The robot's forearm is just a servo, and it needs a hand on the end. There are two a robot, 2,000 a year, and the two arms are mirror images.

Take the elbow axis as datum, with distances along the forearm. The servo case is 39.0 across its faces and 20.1 thick, and ends at 29.8. At 26.5 the driven face has one pilot hole for a 2 mm tapping screw, in the middle; the opposite face also has one 7 to each side.

The hand needn't close, but it should look like one and help to hold a 50 g object between both arms, at about 87 from the axis. Pupils' fingers will touch it, so there should be no loose prongs. The elbow swings it towards its palm and back, and can press it on a table with its full stall torque of 1.67 N m.

Pressed on a table by its fingertips, 111 mm from the elbow, the hand sees 1.67 / 0.111 = 15 N, far more than the 50 g. It is a channel of 1.52 mm aluminium, laser-cut and bent. In each side the screw hole nearest the back is drilled after bending: it starts only 0.5 mm from the bend, which would pull it out of shape.

The cuff's sides reach 21.7 mm round the servo and take three screws. Ahead of it the sides drop to rims 5.8 mm high. They matter beside the pointed window in the back of the hand: 15 N x 59 mm on a section modulus of about 25 mm³ is 35 MPa. Without rims it would be about 94 MPa.

A thumb grows from each rim. With two thumbs the piece is symmetric, so one part serves both arms.

The front bends towards the palm by 33° and again by 32°, which makes a shallow hook for an object. Three slots 6 mm wide divide it into four fingers. They stop 4.5 mm short of the tip, so the fingers stay joined and none can catch or bend alone.

The part in CadQuery (millimetres):

```python
"""Hand. y runs along the forearm from the elbow axis, and z from the outside of the hand's back towards the palm; the axis lies at z = 11.75."""

import math
import cadquery as cq

SHEET = 1.52
RELIEF = 1.5
CORNER = 1.5
M2_WIDE = 2.4
SERVO_FACE = 19.5
HOLE_RING = 7
MOUNT = 19.5  # from the axis to the middle of the ring of mounting holes
CORNER_HOLES = [(MOUNT + HOLE_RING, y) for y in (-HOLE_RING, HOLE_RING)]
TAIL_HOLE = (MOUNT + HOLE_RING, 0)
GRIP_PLAY = 0.15
GRIP_HALF = SERVO_FACE + GRIP_PLAY + SHEET  # outside of a bracket that holds a servo by its faces
SIDE = 11.75  # outside of a bracket that lies along a servo's wide side
HAND_TOP, HAND_KNUCKLE = 21.5, 87
CUFF_DEPTH, CUFF_END = 21.7, 39
HAND_RIM, RIM_START, RIM_END, THUMB_ROOT = 5.8, 50, 67, 79
THUMB_TIP, THUMB_R = (82, 16.5), 4.5
WINDOW_HALF, WINDOW_TOP, WINDOW_SHOULDER, WINDOW_POINT = 9, 52, 66, 73
KNUCKLE_HOLE, KNUCKLE_HOLE_AT, KNUCKLE_HOLE_PITCH, WRIST_HOLE_AT = 3, 81.5, 8.5, 34.5
FINGER, FINGER_BEND, FINGER_TIP, TIP_BEND = 24, 33, 10, 32
FINGER_SLOT, FINGER_PITCH, SLOT_START, SLOT_END = 6, 11.5, 6, 5.5


def tan(angle):
    return math.tan(math.radians(angle))


UP = (True, False, False)


def setback(angle, t):
    """From a bend's outside corner to where the flat begins."""
    return 2 * t * tan(abs(angle) / 2)


BEND = setback(90, SHEET)


def flange(part, root, angle, blank, relief=False):
    """Bends a flat blank up from the part's sheet, and gives the part and the flange's own location.

    root: the bend's outside corner, with x along the bend and y the way out of the sheet. The blank's y runs
    away from that corner."""
    back = setback(angle, SHEET)
    leaf = blank.cut(cq.Workplane().box(400, back, SHEET, centered=UP))
    spans = [(f.Center().x, f.Area() / SHEET) for f in leaf.faces("<Y").vals()]
    start = (0, -back, 0)
    for middle, width in spans:
        room = (
            cq.Workplane()
            .box(width + 2 * RELIEF, back + 0.1, SHEET, centered=UP)
            .translate((middle, -back, 0))
        )
        if relief:
            ends = [(middle + end * (width + RELIEF) / 2, 0) for end in (-1, 1)]
            room = room.union(
                cq.Workplane("XY", origin=start).pushPoints(ends).circle(RELIEF / 2).extrude(SHEET)
            )
        part = part.cut(cq.Workplane(obj=room.val().moved(root)))
    for middle, width in spans:
        bend = (
            cq.Workplane("XZ", origin=start)
            .moveTo(middle, SHEET / 2)
            .rect(width, SHEET)
            .revolve(angle, (0, 2 * SHEET), (1, 2 * SHEET))
        )
        part = part.union(cq.Workplane(obj=bend.val().moved(root)))
    bent = root * cq.Location((0, 0, 0), (1, 0, 0), angle)
    return part.union(cq.Workplane(obj=leaf.val().moved(bent))), bent


def thumb_point(angle):
    a = math.radians(angle)
    return (THUMB_TIP[0] + THUMB_R * math.cos(a), THUMB_TIP[1] + THUMB_R * math.sin(a))


thumb = (
    cq.Workplane()
    .moveTo(RIM_END, HAND_RIM)
    .lineTo(THUMB_ROOT, BEND + 0.5)
    .lineTo(*thumb_point(-30))
    .threePointArc(thumb_point(55), thumb_point(140))
    .close()
    .extrude(SHEET)
)
side = (
    cq.Workplane()
    .polyline([
        (HAND_TOP, 0), (THUMB_ROOT, 0), (THUMB_ROOT, HAND_RIM),
        (RIM_START, HAND_RIM), (CUFF_END, CUFF_DEPTH), (HAND_TOP, CUFF_DEPTH),
    ])
    .close()
    .extrude(SHEET)
    .edges("|Z and >Y")
    .fillet(CORNER)
    .union(thumb)
    .pushPoints([(x, SIDE + y) for x, y in (*CORNER_HOLES, TAIL_HOLE)])
    .circle(M2_WIDE / 2)
    .cutBlind(SHEET)
)
fingers = (
    cq.Workplane()
    .box(2 * GRIP_HALF, FINGER, SHEET, centered=UP)
    .center(0, SLOT_START + FINGER / 2)
    .rarray(FINGER_PITCH, 1, 3, 1)
    .rect(FINGER_SLOT, FINGER)
    .cutBlind(SHEET)
)
tips = (
    cq.Workplane()
    .box(2 * GRIP_HALF, FINGER_TIP, SHEET, centered=UP)
    .edges("|Z and >Y")
    .fillet(CORNER)
    .center(0, SLOT_END / 2)
    .rarray(FINGER_PITCH, 1, 3, 1)
    .rect(FINGER_SLOT, SLOT_END)
    .cutBlind(SHEET)
)

hand_part = (
    cq.Workplane()
    .box(2 * GRIP_HALF, HAND_KNUCKLE - HAND_TOP, SHEET, centered=UP)
    .translate((0, HAND_TOP, 0))
    .polyline([
        (-WINDOW_HALF, WINDOW_TOP), (WINDOW_HALF, WINDOW_TOP), (WINDOW_HALF, WINDOW_SHOULDER),
        (0, WINDOW_POINT), (-WINDOW_HALF, WINDOW_SHOULDER),
    ])
    .close()
    .cutBlind(SHEET)
    .pushPoints([(k * KNUCKLE_HOLE_PITCH, KNUCKLE_HOLE_AT) for k in (-1, 0, 1)] + [(0, WRIST_HOLE_AT)])
    .circle(KNUCKLE_HOLE / 2)
    .cutBlind(SHEET)
)
for hand, blank in ((1, side), (-1, side.mirror("YZ"))):
    root = cq.Location((-hand * GRIP_HALF, 0, 0), (0, 0, 1), hand * 90)
    hand_part, _ = flange(hand_part, root, 90, blank, relief=True)
hand_part, finger = flange(hand_part, cq.Location((0, HAND_KNUCKLE, 0)), FINGER_BEND, fingers)
hand_part, _ = flange(hand_part, finger * cq.Location((0, FINGER, 0)), TIP_BEND, tips)

result = hand_part
```
